Under a drone's nose a stabilised camera hangs from four rubber dampers. This part joins the dampers to the camera's quick coupling. Datum: the coupling's top face, on its axis.

- The coupling is 42 mm in diameter and hangs below the datum. It has four M3 threads at ±6.4, ±6.4 mm, and a cable leaves through an 8 mm hole in its middle.
- A 44 mm ring on the coupling, from 13 to 30 mm below the datum, is turned by hand.
- The dampers' lower ends face down, 23 mm below the datum. They lie at ±64 mm across and 47 mm ahead, and at ±53 mm across and 47 mm behind. Each is 16 mm in diameter with an M3 thread.
- Payload 0.93 kg, centred up to 20 mm ahead of the axis, with shocks of 3 g.
- Outdoors; 10,000 a year.

The dampers' seats lie 23 mm lower than the coupling's, with the hand ring between them. So the part is an X whose arms stay level at first, then drop. They begin to fall 22 mm ahead of and behind the axis, which is at least 33 mm out along the arm and leaves room for fingers round the 44 mm ring.

This is a die casting in A380, with a parting line that follows the arms. Their six-sided section is widest at that line, so every face along the arms has draft. Straight holes, gate flats and 2 mm steps round coupling, dampers and screw heads would drag in the die, so these have 3° of draft. Holes and steps have their nominal size at the narrow end: a 3.4 mm screw hole opens to 3.7 mm at its top.

The hub is a 42 mm disc, 3 mm thick, with the coupling's four holes and the cable hole. Each arm ends in a 15 mm pad, also 3 mm thick, under its damper. Screw heads have flat seats.

At 3 g each front arm carries up to 0.93 × 9.81 × 3 × 67 / 94 / 2 = 9.8 N. At the upper bend, about 42 mm from the damper, that gives roughly 22 MPa. The arm is weakest at the hub's edge, 58 mm from the damper, where it is cut to 5 mm high to clear the coupling. Its section modulus there is about 18 mm³, so the stress is 9.8 × 58 / 18 = roughly 32 MPa. A380 yields at about 160 MPa, so the arm holds.

The part in build123d (millimetres):

```python
"""Damper carrier. z = 0 under its hub, on the yaw axis."""

from math import cos, radians, sin, tan
from build123d import *

UP = (0, 0, 1)
DOWN = (0, 0, -1)
FORE = (0, -1, 0)
AFT = (0, 1, 0)
PORT = (1, 0, 0)
CUT = Mode.SUBTRACT
SIDES = (1, -1)
M3_CLEAR = 3.4
YAW_Y = -141
DAMPERS = [(64, -188), (53, -94)]
DAMPER_Z = 203
DAMPER_D = 16
PAD_D = 15
PAD_T = 3
CARRIER_Z = 226
COUPLING_D = 42
GIMBAL_BORE = 8
GIMBAL_SCREW = 6.4
GIMBAL_SCREWS = [(x * GIMBAL_SCREW, y * GIMBAL_SCREW) for x in SIDES for y in SIDES]


def on(at, way=UP):
    """The plane at a point, facing a way."""
    across = Vector(AFT) if abs(Vector(way).X) > 1e-6 and abs(Vector(way).Y) < 1e-6 else Vector(PORT)
    return Plane(at, across, way)


def both(points):
    """Points and their mirror images across the middle plane, in order round an outline."""
    return [*points, *[(-p[0], *p[1:]) for p in reversed(points)]]


def level(points, z):
    return [(x, y, z) for x, y in points]


def corners(x, y, at=(0, 0)):
    return [(at[0] + i * x, at[1] + j * y) for i, j in ((1, -1), (1, 1), (-1, 1), (-1, -1))]


def drawn_in(points, inset):
    spots = [Vector(*p) for p in points]
    normals = [Vector(UP).cross(b - a).normalized() for a, b in zip(spots, spots[1:] + spots[:1])]
    return [p + (m + n) * (inset / (1 + m.dot(n))) for p, m, n in zip(spots, normals[-1:] + normals, normals)]


def outline(points, r=0, inset=0):
    """Sketch of an anticlockwise polygon with round corners, drawn in by inset."""
    with BuildSketch() as sketch:
        Polygon(*drawn_in(points, inset), align=None)
        if r > inset and r:
            fillet(sketch.vertices(), r - inset)
    return sketch.sketch


def tub(points, r, rows, wall=0, at=Plane.XY, way=1, blend=0):
    """A rounded outline that rises through rows of (height, draft). With a wall: the room inside it. blend rounds the top edge of each row."""
    z, inset = 0, wall
    with BuildPart() as body:
        for (height, draft), (_, after) in zip(rows, [*rows[1:], (0, 90)]):
            top = height - wall * (tan(radians(after - draft) / 2) * cos(radians(draft)) + sin(radians(draft)))
            layer = extrude(Pos(0, 0, z) * outline(points, r, inset), top - z, UP, mode=Mode.PRIVATE).solid()
            add(layer.draft(layer.faces().sort_by(Axis.Z)[1:-1], Plane.XY.offset(z), draft) if draft else layer)
            z, inset = top, inset + (top - z) * tan(radians(draft))
        if blend:
            fillet([edge for ring in body.edges().filter_by(Plane.XY).group_by(Axis.Z)[1:] for edge in ring], blend)
    return at * (body.part if way > 0 else body.part.mirror(Plane.XY))


def peg(at, d, h, way=UP, draft=0):
    """A cylinder from a point along a way; draft narrows it, a negative one widens it."""
    tip = d / 2 - h * tan(radians(draft))
    plane = Plane(at, z_dir=way)
    return Solid.make_cone(d / 2, tip, h, plane) if draft else Solid.make_cylinder(d / 2, h, plane)


def block(at, w, l, h, way=UP, r=0, draft=0, blend=0):
    """A block from the middle of its base along a way; draft as for a peg."""
    if draft >= 0:
        return tub(corners(w / 2, l / 2), r, [(h, draft)], at=on(at, way), blend=blend)
    more = h * tan(radians(-draft))
    return tub(corners(w / 2 + more, l / 2 + more), r and r + more, [(h, -draft)], at=on(at, way).offset(h), way=-1)


def boss(spots, d, h, way=UP, draft=1):
    add([peg(at, d, h, way, draft) for at in spots])


def hole(spots, d, h, way=DOWN, draft=0):
    add([peg(at, d, h, way, draft) for at in spots], mode=CUT)


def pad(spots, w, l, h, way=UP, r=0, draft=0):
    add([block(at, w, l, h, way, r, draft) for at in spots])


def strut(a, b, w, h):
    """A six-sided strut that runs fore or aft from a to b, widest at its parting line."""
    section = [(w / 2, 0), (0.36 * w, h / 2), (-0.36 * w, h / 2), (-w / 2, 0), (-0.36 * w, -h / 2), (0.36 * w, -h / 2)]
    run = Vector(b) - Vector(a)
    extrude(on(a, FORE) * outline(section), run.length, run.normalized())


CARRIER_KNEES = (22, 39)  # fore and aft of the yaw axis, where the arms start and stop falling
CORE_DRAFT = 3  # of holes, steps and gate flats, which open toward their half of the die

drop = DAMPER_Z - PAD_T - CARRIER_Z
pads = [(x, y - YAW_Y) for x, y in both(DAMPERS)]
with BuildPart() as carrier:
    boss([(0, 0, 0)], COUPLING_D, PAD_T)
    boss(level(pads, drop), PAD_D, PAD_T)
    pad(level(pads, drop), PAD_D + 0.6, 3.8, PAD_T, draft=CORE_DRAFT)  # flats to trim the gate on, proud of the pad up to their top
    for x, y in pads:
        reach = [(5, 0), (CARRIER_KNEES[0], 0), (CARRIER_KNEES[1], drop), (abs(y), drop)]  # the screw heads' clearing takes off the upright inner end
        line = [(x * k / abs(y), y * k / abs(y), z + PAD_T / 2) for k, z in reach]
        for a, b in zip(line, line[1:]):
            strut(a, b, 9, 7)
    hole([(0, 0, 0)], COUPLING_D + 0.6, 4, DOWN, -CORE_DRAFT)
    hole([(0, 0, PAD_T)], 28, 4, UP, -CORE_DRAFT)
    hole(level(pads, drop + PAD_T), DAMPER_D + 0.6, 4, UP, -CORE_DRAFT)
    hole(level(pads, drop), 10, 4, DOWN, -CORE_DRAFT)
    hole([*level(pads, drop), *level(GIMBAL_SCREWS, 0)], M3_CLEAR, PAD_T, UP, -CORE_DRAFT)
    hole([(0, 0, 0)], GIMBAL_BORE, PAD_T, UP, -CORE_DRAFT)

result = carrier.part
```
